This piece carries the inner end of a satellite's sliding capture rod and takes the push of its drive screw. Positions count from the rod's axis. The rod is a tube, 179.6 mm outside, bored 174 mm for 15 mm, with six M3 screws 7 mm from its end. Three 12 mm shafts stand on a 108 mm radius, 120° apart, one straight up; their bushes press into 16 mm holes, with a circlip groove 16 mm below the lip. The screw's nut, 50 mm under the axis, has an 18 mm body and a flange with three M4 screws on a 26 mm circle. A coiled cord, 44 mm across, passes 35 mm above the axis. Proximity switches on one side face inward at 110 mm and see metal within 3 mm; opposite, a sensor's wiper is screwed on at 103 mm. The drive gives 600 N; the rod's overhang adds 950 N sideways on the ground. The housing is 250 mm square inside. Two a year.

Rod, nut and bushes must stay parallel, so one 6061 plate holds them all, with spigot, nut seat and bush holes milled in one set-up.

The plate is 16 mm thick, which is what the bushes' circlips ask. Its round body, 186 mm across, gives the rod a shoulder, and three rounded lugs of 14 mm radius reach out to the shafts. A spigot 173.9 mm across and 14 mm long enters the rod and takes the six M3 screws in an 8 mm wall.

Inside the spigot the metal is pocketed to a 6 mm floor. The nut's flange sits there, and its M4 screws hold in 5 mm of thread. The drive pushes 50 mm off centre, which makes 600 N × 50 mm = 30 N m; the rod and the wide-set bushes take that. A 60 mm hole passes the cord with 8 mm to spare all round.

Two flat ears end at 108.5 mm. One passes the switches at 1.5 mm, half their range; the other carries the wiper.

The model, in CadQuery:

```python
"""Carriage. Its origin is on the rod's axis, in the face away from the rod, and its y points up.

GUIDES, NUT_SPOTS, SCREW_AT and LOOP_AT count y downward, so their y changes sign in the piece.
"""

from math import atan2, cos, degrees, hypot, radians, sin
import cadquery as cq


def ring(r, count, start=0):
    return [(r * cos(radians(start + k * 360 / count)), r * sin(radians(start + k * 360 / count))) for k in range(count)]


ROD_D = 180
ROD_WALL = 3
ROD_BORE = ROD_D - 2 * ROD_WALL
SPIGOT_R = ROD_BORE / 2 - 0.05
CARRIAGE_T = 16
CARRIAGE_SPIGOT = 14
CARRIAGE_FLOOR = 6
CARRIAGE_POCKET = 158
ROD_SCREW_IN = 7  # from each end of the rod
NUT_D = 18
NUT_SPOTS = ring(13, 3, 30)
GUIDES = ring(108, 3, 30)
BUSH_OD = 16
SCREW_AT = (0, 50)
LOOP_AT = (0, -35)
LOOP_D = 60
LUG_R, FLAG_X, FLAG_W, WIPER_X = 14, 108.5, 24, 103


def rod(d, start, end):
    return cq.Workplane("XY", origin=(0, 0, start)).circle(d / 2).extrude(end - start)


def make_carriage():
    """Threads stand at their major diameter."""
    piece = cq.Workplane("XY").circle(ROD_D / 2 + 3).extrude(CARRIAGE_T)
    for x, y in GUIDES:
        lug = (
            cq.Workplane("XY")
            .center(x / 2, -y / 2)
            .slot2D(hypot(x, y) + 2 * LUG_R, 2 * LUG_R, degrees(atan2(-y, x)))
            .extrude(CARRIAGE_T)
        )
        piece = piece.union(lug)
    # flags for the end switches and the wiper
    piece = piece.union(cq.Workplane("XY").rect(2 * FLAG_X, FLAG_W).extrude(CARRIAGE_T))
    piece = (
        piece.edges("|Z")
        .filter(lambda e: abs(hypot(e.Center().x, e.Center().y) - ROD_D / 2 - 3) < 0.1)
        .fillet(6.5)
    )

    piece = piece.union(rod(2 * SPIGOT_R, CARRIAGE_T, CARRIAGE_T + CARRIAGE_SPIGOT))
    piece = piece.cut(rod(CARRIAGE_POCKET, CARRIAGE_FLOOR, CARRIAGE_T + CARRIAGE_SPIGOT))

    floor_holes = [
        ([(SCREW_AT[0], -SCREW_AT[1])], NUT_D + 0.1, CARRIAGE_FLOOR),
        ([(LOOP_AT[0], -LOOP_AT[1])], LOOP_D, CARRIAGE_FLOOR),
        ([(x, -y) for x, y in GUIDES], BUSH_OD, CARRIAGE_T),
        ([(x + SCREW_AT[0], -y - SCREW_AT[1]) for x, y in NUT_SPOTS], 4, CARRIAGE_FLOOR),
        ([(WIPER_X, 0)], 3, CARRIAGE_T),
    ]
    for spots, d, depth in floor_holes:
        piece = piece.cut(cq.Workplane("XY").pushPoints(spots).circle(d / 2).extrude(depth))

    edge_plane = cq.Plane(origin=(SPIGOT_R, 0, CARRIAGE_T + ROD_SCREW_IN), xDir=(0, 1, 0), normal=(-1, 0, 0))
    edge_hole = cq.Workplane(edge_plane).circle(3 / 2).extrude(8.5)
    for k in range(6):
        piece = piece.cut(edge_hole.rotate((0, 0, 0), (0, 0, 1), k * 60))
    return piece


result = make_carriage()
```
